Each of the two sprung landing legs on a 25 kg drone needs a seat inside the belly. Take the middle of the leg as datum, y forward.

The leg crosses under the hull and is held from below by two M5 x 14 screws at x = ±20. Between the hull's flat inner face and the cabin floor there is a gap of 6 mm, and the seat is bonded to both. A plywood frame stands on it across the leg. At the front leg, two upright braces also stand on it at x = ±31, reaching from the frame to 55 mm ahead. At the rear leg, stiffeners begin at x = ±41 from y = 20 onward.

A hard landing pushes up with 1,070 N. Dragging feet add 320 N fore or aft, 190 mm below the seat. Nobody can reach the upper side once the hull is closed. Quantity: 300 a year.

The drag decides the shape: 320 N x 190 mm is 61 N m of rocking. A plain strip 26 mm long would have to hold that with a couple of 2.3 kN, prying at the bond. So I let two arms run forward to y = 55. Over the full 68 mm the couple falls to about 0.9 kN.

The arms are centred on x = ±31 at their tips, under the braces, and taper to 10 mm there. Where they leave the seat, each is 24 mm wide and 6 mm thick. The two together have 288 mm³, and about 38 N m gives 130 MPa, half the yield of 6061-T6.

The plate fills the 6 mm gap and is laser-cut from sheet, with 8 mm radii at the roots of the arms. It is 80 mm wide, so it passes between the stiffeners. The two holes are tapped M5 in the plate itself, because no nut could be held from above.

The part in FreeCAD (millimetres):

```python
"""Hard point. A leg's seat, with two arms that reach forward and keep it from rocking when the feet drag."""

import FreeCAD as App
import Part
from FreeCAD import Vector

HARD_POINT = (80, 26, 6)
FORK_X, FORK_REACH, FORK_TIP, FORK_SHOULDER, FORK_GAP, FORK_R, FORK_TIP_R = 31, 55, 10, 22, 32, 8, 3  # a hard point's arms, from the middle of its leg
LEG_SCREW_X = 20


def flat(thickness):
    """The underside of a plate that lies evenly about z = 0."""
    return -thickness / 2


def upright_edges(shape):
    return [e for e in shape.Edges if abs(e.CenterOfMass.z) < 0.01]


width, length, thick = HARD_POINT
half = [(width / 2, -length / 2), (width / 2, FORK_SHOULDER), (FORK_X + FORK_TIP / 2, FORK_REACH), (FORK_X - FORK_TIP / 2, FORK_REACH), (FORK_GAP / 2, length / 2)]
points = half + [(-x, y) for x, y in half[::-1]]
outline = Part.makePolygon([Vector(x, y, flat(thick)) for x, y in points + points[:1]])
plate = Part.Face(outline).extrude(Vector(0, 0, thick))
plate = plate.makeFillet(FORK_R, [e for e in upright_edges(plate) if e.CenterOfMass.y < FORK_REACH - 0.01])
plate = plate.makeFillet(FORK_TIP_R, [e for e in upright_edges(plate) if e.CenterOfMass.y > FORK_REACH - 0.01])
for x in (LEG_SCREW_X, -LEG_SCREW_X):
    plate = plate.cut(Part.makeCylinder(2.5, thick + 2, Vector(x, 0, flat(thick) - 1)))

result = plate
Part.show(result)
```
